This plate carries a 1.6 m column along a bed. Origin at its middle, x along the bed, sizes in mm.

- **Below:** four bearing blocks, 50 x 48, at (±145, ±150), each with M6 threads on a 35 square. A drive nut's housing at (-105, -85), M6 threads 24 x 40 apart. A cable comb, M4 at (50, 48) and (50, 88), and a chain bracket, M4 at (±8, 68), both undone from above.
- **Above:** column, M6 threads at x 35 and 55, y ±115. Its two braces, M6 threads at x 91 and 151 and a 6 mm pin at x 121, all at y ±97.
- **Also above, screwed on from the top:** motor bracket, M6 at x 95 and 127, y ±72; cover, M4 at (163, ±30); transport straps, M6 at (-110, -20) and (-10, -162).
- **Loads:** 50 kg, 84 N m of tipping across the bed, 2,500 N at the nut.
- **Quantity:** 80 a year. Half go on the far side of the machine, a mirror image of this one, where the plate lies turned over.

Any bending here is magnified at the top of the column, so stiffness sets the thickness. At 20 mm the plate is (20/12)³ = 4.6 times as stiff as one of 12. In 6061 aluminium it weighs 6.6 kg; steel would nearly triple that on a moving axis.

The bearing blocks reach 170 mm along the bed and 174 across, so the plate is 350 square, with 18 mm corner radii.

It is sawn from plate and milled round its outline. All holes are then drilled in one jig, which ties the column's position to the bearing blocks. Holes are plain where the neighbour has the thread. Bracket, cover and straps get threads in the plate, as they must come off without reaching underneath. The two 6 mm pin holes fix where the braces stand, so the column returns to its place after being taken off.

CAD program (build123d, mm):

```python
"""Tower base."""

from collections import namedtuple
from build123d import *

SKIN = 6
BAR_END_WS = (10, 30)
BLOCK_BOLTS = 35
SCREW_W = 34
PIN_D = 6
HOUSING_BOLTS = (24, 40)
BELT_CENTRES = 80
BED_ROD_V = 150
BED_SCREW_V, BED_NUT_U = -85, -105
BASE_L, BASE_W, BASE_T, BASE_R, BASE_BLOCK_U = 350, 350, 20, 18, 145
BASE_STRAP_SCREWS = [(-110, -20), (-10, -162)]  # they hold the shipping straps
COLUMN_X = 65
TOWER_ROD_V = 115
GUSSET_V = 97
GUSSET_FOOT_BOLTS = (20, 80)
GUSSET_PIN = 50
BRIDGE_BOLTS = (32, 144)
SHIELD_X = 150
SHIELD_BOLT = (13, 30)
BRIDGE_X = COLUMN_X + BELT_CENTRES - SCREW_W
LANE_V = 68
COMB_BOLT = 20
COMB_U = 50
CHAIN_BOLT = 8
CHAIN_U = 0
PITCH = {3: 0.5, 4: 0.7, 5: 0.8, 6: 1, 12: 1.75, 16: 1.5}  # M16 is a fine thread, and isn't used here
CLEAR = {3: 3.4, 4: 4.5, 5: 5.5, 6: 6.6, 12: 13.5}
Z = Vector(0, 0, 1)
BOTH = (-1, 1)
FROM_TOP = (Align.CENTER, Align.CENTER, Align.MAX)
Holes = namedtuple("Holes", "d spots along depth tap blind sink", defaults=(False, False, 0))


def square(a, b=None, at=(0, 0)):
    """The four corners of a bolt pattern."""
    return [(at[0] + i * a / 2, at[1] + j * (b or a) / 2) for i in BOTH for j in BOTH]


def level(spots, z):
    return [(x, y, z) for x, y in spots]


def through(d, spots, thick, tap=False):
    """Holes through a plate that lies about z = 0."""
    return Holes(d, level(spots, thick / 2), -Z, thick, tap)


def drilled_depth(row):
    return row.depth + 3 * PITCH[row.d]


def drill(*rows):
    """Cuts rows of holes in the part that is being built."""
    for row in rows:
        with Locations(*[Location(Plane(spot, z_dir=-row.along)) for spot in row.spots]):
            Cylinder(row.d / 2, row.depth, align=FROM_TOP, mode=Mode.SUBTRACT)
            if row.tap and row.blind:
                Cylinder((row.d - PITCH[row.d]) / 2, drilled_depth(row), align=FROM_TOP, mode=Mode.SUBTRACT)
            if row.sink:
                Cone(row.d / 2, row.sink / 2, (row.sink - row.d) / 2, align=FROM_TOP, mode=Mode.SUBTRACT)


def plate(blank, thick, holes=()):
    """A cut plate about z = 0; its holes go through, so the far side takes it turned over."""
    with BuildPart() as part:
        extrude(blank, thick / 2, both=True)
        drill(*holes)
    return part.part


COMB_BOLTS = [(COMB_U, LANE_V + i * COMB_BOLT) for i in BOTH]
CHAIN_BOLTS = [(CHAIN_U + i * CHAIN_BOLT, LANE_V) for i in BOTH]
BASE_BLOCKS = square(2 * BASE_BLOCK_U, 2 * BED_ROD_V)
BASE_BLOCK_SCREWS = [p for block in BASE_BLOCKS for p in square(BLOCK_BOLTS, at=block)]
BASE_NUT_SCREWS = square(*HOUSING_BOLTS, at=(BED_NUT_U, BED_SCREW_V))
BASE_COLUMN_SCREWS = [*[(COLUMN_X - w, i * TOWER_ROD_V) for w in BAR_END_WS for i in BOTH],
                      *[(COLUMN_X + SKIN + x, i * GUSSET_V) for x in GUSSET_FOOT_BOLTS for i in BOTH]]
BRIDGE_SCREWS = square(*BRIDGE_BOLTS, at=(BRIDGE_X, 0))
SHIELD_SCREWS = [(SHIELD_X + SHIELD_BOLT[0], i * SHIELD_BOLT[1]) for i in BOTH]
BASE_PINS = [(COLUMN_X + SKIN + GUSSET_PIN, i * GUSSET_V) for i in BOTH]
BASE_HOLES = [through(CLEAR[6], BASE_BLOCK_SCREWS + BASE_NUT_SCREWS + BASE_COLUMN_SCREWS, BASE_T), through(PIN_D, BASE_PINS, BASE_T),
              through(CLEAR[4], COMB_BOLTS + CHAIN_BOLTS, BASE_T), through(6, BRIDGE_SCREWS + BASE_STRAP_SCREWS, BASE_T, tap=True),
              through(4, SHIELD_SCREWS, BASE_T, tap=True)]

with BuildSketch() as blank:
    RectangleRounded(BASE_L, BASE_W, BASE_R)

result = plate(blank.sketch, BASE_T, BASE_HOLES)
```
